This upright wall closes the back of a driverless pallet truck's body and joins it to the mast and legs. Sizes are x from the truck's middle and z from the floor. Two 6 mm side panels, outer faces at x ±400, end on its front face from z 66 to 975. Leg bars 110 wide stand against its rear at x ±250, z 21 to 76, with mast posts above them at x ±222 to ±274. A chain bracket near the middle pulls upward with up to 18 kN in the plane of the rear face.

It carries a power unit with M10 threads at x −347 and −297, z 610; an electronics plate with M6 screws at x −208 and 133, z 387 and 685, and at (−75, 908); and a battery clamp with M6 screws at x 197 and 337, z 830. Through it pass an oil fitting 25.4 mm across at (0, 467), cable grommets for 36 mm holes at (−296, 900) and (−78, 940), and a 50 × 32 battery socket at (335, 740). Indoors; 200 a year.

Everything here lies in one plane, so the part is a flat laser-cut plate of S235, welded in and painted with the frame. Over a strip only 100 mm wide, 18 kN is 30 MPa in 6 mm plate, and about 120 MPa with the bending from its 3 mm offset. That thickness also matches the side panels for welding and gives an M6 screw six threads, so the electronics and clamp need no nuts behind the wall.

The plate is 794 mm wide. It stops at the middle of each panel's thickness and leaves 3 mm of panel edge as a corner for the weld. Below z 74 it narrows to 626 mm, which is 8 mm beyond each leg, again for a weld. It starts level with the legs' underside and ends level with the panels.

The power unit's screws come from behind through 11 mm holes. The oil fitting gets a 40 mm hole, and the socket a window with 3 mm to spare all round.

The part in CadQuery (millimetres):

```python
"""Bulkhead."""

import cadquery as cq

HALF = 400                      # half the body's width
WALL = 6                        # side panels and bulkhead
PLATE_Z = 335
PLATE_T = 30
BAY_Z = PLATE_Z + PLATE_T       # floor of the equipment bay
DECK_Z = 975
GROMMETS = [(-296, 900), (-78, 940)]                # through the bulkhead
TRACK = 250                     # half the track of legs and forks, for open pallets 1000 wide
LEG_W = 110
LEG_Z = 21
PORT_Z = 467
BATTERY_X = 267
BATTERY_H = 440
CLAMP_PITCH = 140
CLAMP_HOLE = 24
CLAMP_PLAY = 1
CHARGE_SOCKET, CHARGE_SOCKET_W, CHARGE_SOCKET_H = (68, 375), 50, 32   # on the battery's back, reached through the bulkhead
PUMP_X = -322
PUMP_Z = 575
PUMP_H = 70
PUMP_PITCH = 50
PANEL_SCREWS = [(x, z) for x in (-208, 133) for z in (387, 685)] + [(-75, 908)]
CLEAR = {3: 3.4, 4: 4.5, 5: 5.5, 6: 6.6, 8: 9, 10: 11, 12: 13.5}
SIDES = (-1, 1)


def make_bulkhead():
    edge, foot = HALF - WALL / 2, TRACK + LEG_W / 2 + 8
    half = [(foot, LEG_Z), (foot, 74), (edge, 74), (edge, DECK_Z)]
    socket = (
        cq.Workplane("XZ", origin=(BATTERY_X + CHARGE_SOCKET[0], 0, BAY_Z + CHARGE_SOCKET[1]))
        .rect(CHARGE_SOCKET_W + 6, CHARGE_SOCKET_H + 6)
        .extrude(-WALL)
        .edges("|Y").fillet(6)
    )
    return (
        cq.Workplane("XZ")
        .polyline(half + [(-x, z) for x, z in reversed(half)]).close()
        .extrude(-WALL)
        .edges("|Y and <Z").fillet(3)
        .edges("|Y")
        .edges(cq.selectors.BoxSelector((-foot - 1, -1, 73), (foot + 1, WALL + 1, 75)))
        .fillet(6)
        .pushPoints([(0, PORT_Z)]).hole(40)
        .pushPoints(GROMMETS).hole(36)
        .pushPoints([(PUMP_X + s * PUMP_PITCH / 2, PUMP_Z + PUMP_H / 2) for s in SIDES]).hole(CLEAR[10])
        .pushPoints(PANEL_SCREWS).hole(6)
        .pushPoints([(BATTERY_X + s * CLAMP_PITCH / 2, BAY_Z + BATTERY_H + CLAMP_PLAY + CLAMP_HOLE) for s in SIDES]).hole(6)
        .cut(socket)
    )


result = make_bulkhead()
```
